Two batteries stand side by side at the bottom of a mobile lifter's cabinet. They need a floor that stops them sliding out when the door is opened.

Measure from the inside of the cabinet's front wall, at mid-width.
- The side walls' inner faces are 299.5 mm apart and end 179.3 mm back. Their bends at the front have an inside radius of 2.66 mm.
- Each battery is up to 197 mm deep and 132 mm wide, and weighs 10.5 kg.
- The closed door's inner face is 205.4 mm back. It is open at its lower edge, and 301 mm wide inside.
- The deck underneath takes M6 screws at 24.3 and 159.3 mm back, 143 mm to either side, and an M6 hold-down rod 100 mm back at the middle.
- The walls are steel sheet. 120 a year.

The batteries are deeper than the cabinet's side walls, so the floor must reach into the door's hollow. A 274 mm wide tongue does that, and its end turns up 15 mm as a sill. The sill's inner face is 200 mm back, which leaves the 197 mm batteries 3 mm of play. Its outer face stays nearly 3 mm short of the door.

The part is laser-cut from 2.66 mm DC01 sheet and folded once. The deck carries the weight, so thicker plate would gain nothing, and the sheet welds easily to the walls.

Between the walls the floor fills the full 299.5 mm width. Its front corners are cut off by 4 mm to clear the walls' bends. Four 6.6 mm holes take the deck screws, outside the batteries' space. A fifth lets the hold-down rod pass between the batteries.

The model, in CadQuery:

```python
"""Cabinet floor. Its tongue reaches into the door, and turns up as a sill that keeps the batteries in."""

import math
import cadquery as cq

GAUGE_12 = 2.66
CLEAR = {4: 4.5, 5: 5.5, 6: 6.6, 8: 9, 10: 11, 12: 13.5, 16: 17.5}  # clearance holes
CABINET_X = 323
CABINET_D = 182
CABINET_W = 304.8
WALL_X, WALL_Y = CABINET_X + GAUGE_12, CABINET_W / 2 - GAUGE_12  # inner faces
TOP_LIP = 15
FLOOR_SCREWS = [(x, y) for x in (350, 485) for y in (-143, 143)]
BATTERY_BAY = (200, 134)
BATTERY_X, BATTERY_Y = WALL_X + BATTERY_BAY[0] / 2, 3 + BATTERY_BAY[1] / 2
Z = cq.Vector(0, 0, 1)


def flange(a, b, t, radius, height):
    """A flange folded up from the edge a to b of a sheet on z = 0, which lies to its left."""
    along = (cq.Vector(*b) - cq.Vector(*a)).normalized()
    section = cq.Plane(origin=cq.Vector(*b), xDir=along.cross(Z), normal=along * -1)
    outer = radius + t
    c = math.sqrt(0.5)
    return (
        cq.Workplane(section)
        .moveTo(0, 0)
        .threePointArc((outer * c, outer - outer * c), (outer, outer))
        .lineTo(outer, height)
        .lineTo(radius, height)
        .lineTo(radius, outer)
        .threePointArc((radius * c, outer - radius * c), (0, t))
        .close()
        .extrude(math.dist(a, b))
    )


sill, half = BATTERY_BAY[0] - GAUGE_12, BATTERY_Y + BATTERY_BAY[1] / 2
tongue = cq.Workplane("XY").box(sill, 2 * half, GAUGE_12, centered=(False, True, False))
floor = (
    cq.Workplane("XY")
    .box(CABINET_D - GAUGE_12, 2 * WALL_Y, GAUGE_12, centered=(False, True, False))
    .edges("|Z and <X")
    .chamfer(4)
    .union(tongue)
    .faces(">Z")
    .workplane(origin=(0, 0, 0))
    .pushPoints([(x - WALL_X, y) for x, y in FLOOR_SCREWS] + [(BATTERY_X - WALL_X, 0)])
    .hole(CLEAR[6])
    .union(flange((sill, -half), (sill, half), GAUGE_12, GAUGE_12, TOP_LIP))
)

result = floor
```
